A folding rotor blade of glass-filled nylon must hang on its hinge without the plastic creeping or wearing. Design the core for its root.

Datum: the hinge axis; x toward the blade's tip.
- The core turns on a 12 mm steel bush, through 186°.
- A thrust washer, 24 mm outside, runs on each side; the two faces are 12 mm apart, and a spring presses them with up to 630 N. None of that force may pass through the blade's nylon.
- The blade's root is 36 mm wide and 12 mm thick round the hinge. By x 46 it has become 45 mm wide and only 6.3 mm thick, and plastic must still cover the core there.
- At 2,600 rpm the blade pulls outward with 5 kN.
- 4,000 a year; rain and spray.

Mass at the rotor counts, so I choose 6061-T6 rather than steel. The part is milled from flat bar in two set-ups before the blade is moulded round it.

Left bare, the eye misses the need for rain and spray: water stands in the gap round the steel bush and pits the aluminium, and the soft bore and faces wear as the blade swings. So I have the milled part hard-anodised, 25 µm thick, before moulding. Half of that grows outward, so the 12.05 mm bore closes to 12.025 mm and still turns on the bush. The eye thickens by as little, to 12.025 mm, and the spring takes that up. The model below gives the sizes as milled.

The eye is 27 mm across and 12 mm thick, so both 24 mm washers run wholly on metal. Its net section is (27 − 12) × 12 = 180 mm², which gives 28 MPa under 5 kN.

From the eye a tang reaches into the blade, to x 48. It widens from 25 to 35 mm, a dovetail that the nylon can't slide off. Five 6 mm holes let the plastic join through it as keys. Even if the whole pull crossed the last row, of three holes, about 36 mm² of metal would see 138 MPa, half the alloy's yield.

The blade thins quickly, and so does the tang: 4.5 mm to x 31, then 2.5 mm. At the 6.3 mm neck this leaves about 1.9 mm of nylon on each side.

The part in FreeCAD (millimetres):

```python
"""Blade insert. Takes the blade's pull to the bush: the nylon is keyed behind the dovetail and through its holes, and loops round the eye.
Drawn as milled; hard-anodised all over, 25 µm thick, before moulding."""

import math

import FreeCAD as App
import Part
from FreeCAD import Vector

LEAD_IN = 0.4
BLADE_ROOT_R = 18
BLADE_ROOT_T = 12
EYE_D, TANG, TANG_STEPS = 27, [(0, 12.5), (18, 12.5), (34, 15), (48, 17.5)], [(31, 4.5), (48, 2.5)]  # the metal eye that is moulded into each root: its tang's half plan, and reach and thickness of its steps
TANG_KEYS, TANG_KEY_D = [(24, 6), (24, -6), (41, 10), (41, 0), (41, -10)], 6
BLADE_BUSH_D = 12


def corner_arc(before, corner, after, radius):
    """The arc that rounds a corner between two straight lines."""
    a = (before - corner).normalize()
    b = (after - corner).normalize()
    half = a.getAngle(b) / 2
    reach = radius / math.tan(half)
    middle = corner + (a + b).normalize() * (radius / math.sin(half) - radius)
    return Part.Arc(corner + a * reach, middle, corner + b * reach)


def tang_plan():
    """The eye and its dovetail."""
    eye_r, neck_r = EYE_D / 2, 8.5
    root, waist, bend, tip = [Vector(x, y, 0) for x, y in TANG]
    end = Vector(tip.x, 0, 0)

    # the neck's arc touches the eye and the tang's straight side
    centre_y = root.y + neck_r
    centre = Vector(math.sqrt((eye_r + neck_r) ** 2 - centre_y ** 2), centre_y, 0)
    outward = centre * (1 / centre.Length)
    on_eye = outward * eye_r
    on_side = Vector(centre.x, root.y, 0)
    neck_middle = centre - (outward + Vector(0, 1, 0)).normalize() * neck_r

    flank = corner_arc(root, waist, bend, 20)
    corner = corner_arc(bend, tip, end, 3)
    half = [
        Part.Arc(Vector(-eye_r, 0, 0), Vector(0, eye_r, 0), on_eye),
        Part.Arc(on_eye, neck_middle, on_side),
        Part.LineSegment(on_side, flank.StartPoint),
        flank,
        Part.LineSegment(flank.EndPoint, bend),
        Part.LineSegment(bend, corner.StartPoint),
        corner,
        Part.LineSegment(corner.EndPoint, end),
    ]
    edges = [curve.toShape() for curve in half]
    edges += [edge.mirror(Vector(0, 0, 0), Vector(0, 1, 0)) for edge in reversed(edges)]
    return Part.Face(Part.Wire(edges))


steps = [
    Part.makeBox(reach, 2 * BLADE_ROOT_R, thickness, Vector(0, -BLADE_ROOT_R, -thickness / 2))
    for reach, thickness in TANG_STEPS
]
tang = steps[0].fuse(steps[1]).removeSplitter()

plan = tang_plan()
plan.translate(Vector(0, 0, -BLADE_ROOT_T))
tang = tang.common(plan.extrude(Vector(0, 0, 2 * BLADE_ROOT_T)))

eye = Part.makeCylinder(EYE_D / 2, BLADE_ROOT_T, Vector(0, 0, -BLADE_ROOT_T / 2))
part = eye.fuse(tang).removeSplitter()

# the reamed bore has a lead-in
bore_r = (BLADE_BUSH_D + 0.05) / 2
mouth = Vector(0, 0, BLADE_ROOT_T / 2)
down = Vector(0, 0, -1)
holes = [
    Part.makeCylinder(bore_r, BLADE_ROOT_T, mouth, down),
    Part.makeCone(bore_r + LEAD_IN, bore_r - LEAD_IN, 2 * LEAD_IN, mouth, down),
]
holes += [
    Part.makeCylinder(TANG_KEY_D / 2, TANG_STEPS[0][1], Vector(x, y, TANG_STEPS[0][1] / 2), down)
    for x, y in TANG_KEYS
]
for hole in holes:
    part = part.cut(hole)

result = part.removeSplitter()
Part.show(result)
```
